An infrared sensor looks down through a robot's 2 mm thick floor to detect stairs, and this piece keeps dust and damp out of it. Measured from the middle of the opening and up from the underside, there are two windows side by side, each 5.4 mm wide and 7 mm long, with a 1.2 mm bar between them that reaches up to 2 mm. The emitter looks through one and the receiver through the other; their faces lie at 2 mm. The floor can be recessed from inside over 13.9 by 10.3 mm, between a boss and a peg that carry the sensor's board. Sills and grit scrape the underside, and light reflected within the piece must not reach the receiver. With four sensors per robot, 400,000 are needed a year.

Visible light only disturbs the sensor, so I choose a dark, infrared-passing grade of PC, moulded in a polished tool.

One lens covers both windows: a plate 13.6 by 10 mm with 2 mm corners, which overlaps the openings by 0.8 mm at the sides and 1.5 mm at the ends for the glue. It is 1.1 mm thick and lies flush with the floor's inner face. Its lower face is therefore 0.9 mm back from the underside, where sills don't reach it.

An unbroken plate would carry the emitter's light across to the receiver. A slot 1.4 by 7.3 mm lets the bar come up through the lens and block the direct path. The 1.35 mm bridges left at its ends hold the two halves together, so there is one piece to place and not two.

The slot clears the bar by only 0.1 mm on each side, but these two gaps open straight into the windows, with no ledge under them. Left empty they would let dust and damp through, so both are filled with glue from inside, over the slot's whole 7.3 mm, before the sensor is fitted. I choose a thin glue, which gaps this narrow draw in and hold. None may stay on top of the bar, where it would carry light across and keep the sensor from its place at 2 mm.

The part in build123d (millimetres):

```python
"""Cliff lens."""

import math
from build123d import *

WALL = 2
DRAFT = 1
CUT = Mode.SUBTRACT
FLOOR_Z = 12  # underside
FLOOR_TOP = FLOOR_Z + WALL
CLIFF_WINDOW = (12, 7)
SEPTUM_T, LENS_T = 1.2, 1.1  # the septum keeps the lens's reflection from the receiver


def lean(height, draft=DRAFT):
    return abs(height) * math.tan(math.radians(draft))


def span(middle, size):
    return middle - size / 2, middle + size / 2


def grown(ends, by):
    return min(ends) - by, max(ends) + by


def panel(xs, ys, radius=0, grow=0):
    """A rectangle with round corners, moved outward by grow."""
    xs, ys = grown(xs, grow), grown(ys, grow)
    with BuildSketch() as outline:
        with Locations((sum(xs) / 2, sum(ys) / 2)):
            if radius:
                RectangleRounded(xs[1] - xs[0], ys[1] - ys[0], radius + grow)
            else:
                Rectangle(xs[1] - xs[0], ys[1] - ys[0])
    return outline.sketch


def level(edges, z):
    """The edges that lie at one height."""
    return edges.filter_by(lambda edge: all(abs((edge @ t).Z - z) < 0.001 for t in (0, 0.5, 1)))


def footed(solid, z, radius):
    """A wall, rib or boss with a radius where it meets the floor at that height."""
    box = solid.bounding_box()
    plane = Plane((box.center().X, box.center().Y, z), z_dir=(0, 0, z - box.center().Z))
    floor = Solid.make_cylinder(box.diagonal, box.size.Z, plane)
    joined = solid + floor
    roots = level(joined.edges(), z).filter_by(lambda edge: (edge @ 0 - plane.origin).length < box.diagonal - 1)
    return joined.fillet(radius, roots).split(plane, Keep.BOTTOM)


def drafted(outline, zs, draft=DRAFT, mode=Mode.ADD, at=(Location(),), ends=(0, 0), root=None):
    """Extrudes outline(0) from the first height to the second, narrowing by the draft. ends: radii round those two faces. root: a floor's height, and the radius there."""
    sections = [outline(grow).moved(Location((0, 0, z))) for grow, z in zip((0, -lean(zs[1] - zs[0], draft)), zs)]
    solid = Solid.make_loft([section.face().outer_wire() for section in sections], ruled=True)
    for z, radius in zip(zs, ends):
        if radius:
            solid = solid.fillet(radius, level(solid.edges(), z))
    if root:
        solid = footed(solid, *root)
    add([solid.moved(place) for place in at], mode=mode)


def block(xs, ys, zs, radius=0, draft=DRAFT, mode=Mode.ADD, at=(Location(),), **rounds):
    """A drafted pad or pocket; its sizes hold at the first height."""
    drafted(lambda grow: panel(xs, ys, radius, grow), zs, draft, mode, at, **rounds)


def lens_plan(grow=0):
    return panel(span(0, CLIFF_WINDOW[0] + 1.6), span(0, CLIFF_WINDOW[1] + 3), 2, grow)


zs = (FLOOR_TOP - LENS_T, FLOOR_TOP)
with BuildPart() as lens:
    extrude(lens_plan().moved(Location((0, 0, zs[0]))), LENS_T)
    block(span(0, SEPTUM_T + 0.2), span(0, CLIFF_WINDOW[1] + 0.3), zs, 0, 0, CUT)  # thin glue fills the gaps beside the septum

result = lens.part
```
